- Joins a force sensor's foot, above, to the leg that holds a rover's wheel. It turns with the steering.
- Datum: steering axis and the part's top face; x along the wheel's travel, y inboard.
- Foot: 100 mm across, with a spigot of 28 mm, 2 high. Six M5 on a 52 mm circle go up through it into the sensor. One 6 mm dowel on that circle, at 30°, stands 4 mm out.
- Leg: 110 wide, its flat face at y = 74, reaching up to the datum.
- Tyre: its top is 50 below the datum.
- A loom with its plugs comes down the axis and leaves into the leg through an opening of about 15, centred 11 below the datum. On its way it is tied at x = 0, y = 32 to an anchor, which one M3 screw at y = 40 holds from below. The sensor's lead comes down in an 8.5 mm bush at radius 42, 210°.
- Loads at the ground, 390 below: 515 N up, 412 N sideways.
- Sand and stones from the tyre. Eight a year.

The joint to the leg is the hard spot. Its moment is 515 N × 74 mm + 412 N × 380 mm = 195 Nm, and the joint is only as high as this plate is thick. At 20 mm, with the screws at mid-height, they share 195 / 0.010 = 19.5 kN. Four M5 take 4.9 kN each against about 7 kN of preload, so I don't go thinner. Two 6 mm dowels between them fix the leg's place.

The loom needs room to turn from the axis towards the leg, so I mill a pocket 13 mm deep from below. That also removes about 0.37 kg. It leaves a 7 mm roof, 5 mm walls and an 18 mm inboard wall for the M5 threads. The pocket is 100 mm wide, so the foot's rim reaches out to the side walls.

A 14.5 mm hole leads the loom into the leg. Four M3 threads in the rim take a cover against stones. It is milled from 6061 plate in two set-ups and anodised black.

The model, in build123d:

```python
"""Leg top. z = 0 is its underside, 20 mm below the datum."""

from math import cos, radians, sin, tan
from build123d import *

WHEEL_R = 170
STEER_Z = 472  # mounting face of the steering actuators
PITCH = {3: 0.5, 4: 0.7, 5: 0.8, 6: 1}
CLEARANCE = {3: 3.4, 4: 4.5, 5: 5.5, 6: 6.6}
PLAY = 0.04
GRIP = 0.03
PEG_D = 6
PEG_L = 14
PEG_TIGHT = PEG_D - GRIP
PEG_SLIP = PEG_D + PLAY / 2
THIN = 1.52
OUTPUT_Z = -20
PILOT_D = 28
ADAPTER_H = 14
SENSOR_H = 42
SENSOR_PCD = 52
FOOT_FLOOR = 6
LEG_W, LEG_T, LEG_Y, LEG_TOP_T, LEG_POCKET = 110, 22, 74, 20, 13
LEG_CABLE_Z = 9
LEG_CABLE_D = 14.5
SENSOR_LEAD_R = 42
SENSOR_PORT_D = 8.5
LEG_SINK = 5.5
ADAPTER_Z = STEER_Z + OUTPUT_Z - ADAPTER_H
SENSOR_Z = ADAPTER_Z - SENSOR_H
LEG_TOP_Z = SENSOR_Z - FOOT_FLOOR - LEG_TOP_T
LEG_L = LEG_TOP_Z + LEG_TOP_T - WHEEL_R
ANCHOR_T, ANCHOR_REACH = 1.4, 8  # screwed tie anchors: the foot, and from the tie to the screw
Y = Vector(0, 1, 0)
Z = Vector(0, 0, 1)
BOTH = (-1, 1)
DOWN = (Align.CENTER, Align.CENTER, Align.MAX)


def polar(r, angle, z=0):
    return Vector(r * cos(radians(angle)), r * sin(radians(angle)), z)


def facing(way, *points):
    return [Plane(origin=p, z_dir=way).location for p in points]


def circle(count, r, z, start=0, way=Z):
    return facing(way, *[polar(r, start + 360 * k / count, z) for k in range(count)])


def sunk(places, depth):
    return [p * Pos(0, 0, -depth) for p in places]


def within(frames, places):
    return [f * p for f in frames for p in places]


AXLE = Plane(origin=(0, 0, WHEEL_R), x_dir=Z, z_dir=Y).location
SENSOR_PORT = Pos(polar(SENSOR_LEAD_R, 210, LEG_TOP_T))


def lying(point, along, normal):
    return Plane(origin=point, x_dir=along, z_dir=normal).location


LEG_ANCHOR = lying((0, 32, LEG_POCKET), Y, -Z)
ANCHOR_SCREW = [Pos(ANCHOR_REACH, 0, ANCHOR_T)]
SENSOR_DOWEL = Pos(polar(SENSOR_PCD / 2, 30))
LEG_TOP_SCREWS = circle(6, SENSOR_PCD / 2, LEG_POCKET, 0, -Z)
POCKET_SCREWS = facing(-Z, *[(s * (LEG_W / 2 - 4), y, -THIN) for s in BOTH for y in (4 - LEG_W / 2, LEG_Y - 9)])
LEG_SCREWS = facing(Z, *[(LEG_L - LEG_TOP_T / 2, y, LEG_Y + LEG_T - LEG_SINK) for y in (-44, -22, 22, 44)])
LEG_DOWELS = facing(Z, *[(LEG_L - LEG_TOP_T / 2, s * 33, LEG_Y) for s in BOTH])


def outline(points, plane=Plane.XY, radius=0):
    with BuildSketch(plane) as sketch:
        with BuildLine():
            Polyline(*points, close=True)
        make_face()
        if radius:
            fillet(sketch.vertices(), radius)
    return sketch.sketch


def prism(points, plane, depth, radius=0, mode=Mode.ADD):
    extrude(outline(points, plane, radius), amount=depth, dir=plane.z_dir, mode=mode)


def oblong(x0, x1, y0, y1):
    return [(x0, y0), (x1, y0), (x1, y1), (x0, y1)]


def drilled(places, d, depth):
    with Locations(*sunk(places, depth / 2)):
        Hole(d / 2, depth / 2)


def cleared(places, m, depth):
    drilled(places, CLEARANCE[m], depth)


def blind(places, d, depth, point=140):
    """A hole that ends in a drill's point."""
    drilled(places, d, depth)
    with Locations(*sunk(places, depth)):
        Cone(0, d / 2, d / 2 / tan(radians(point / 2)), align=DOWN, mode=Mode.SUBTRACT)


def tapped(places, m, depth):
    blind(places, m - PITCH[m], depth + 2.5 * PITCH[m])
    drilled(places, m, depth)


def pegged(places, depth=PEG_L / 2, d=PEG_TIGHT):
    """Blind reamed seats of pressed pins."""
    blind(places, d, depth + 1)


half, top = LEG_W / 2, LEG_TOP_T
with BuildPart() as part:
    prism(oblong(-half, half, -half, LEG_Y), Plane.XY, LEG_TOP_T, 3)
    prism(oblong(5 - half, half - 5, 5 - half, LEG_Y - 18), Plane.XY, LEG_POCKET, 10, Mode.SUBTRACT)
    drilled(facing(Z, (0, 0, top)), PILOT_D, top)
    drilled([SENSOR_PORT], SENSOR_PORT_D, top)
    blind(facing(Y, (0, LEG_Y, LEG_CABLE_Z)), LEG_CABLE_D, 22, 118)
    cleared(LEG_TOP_SCREWS, 5, top)
    tapped(within([Pos(0, 0, -LEG_TOP_Z) * AXLE], sunk(LEG_SCREWS, LEG_T - LEG_SINK)), 5, 11)
    pegged(within([Pos(0, 0, -LEG_TOP_Z) * AXLE], LEG_DOWELS))
    drilled([Pos(0, 0, top) * SENSOR_DOWEL], PEG_SLIP, top)
    tapped(sunk(POCKET_SCREWS, THIN), 3, 8)
    drilled(within([LEG_ANCHOR], sunk(ANCHOR_SCREW, ANCHOR_T)), 3, top - LEG_POCKET)

result = part.part
```
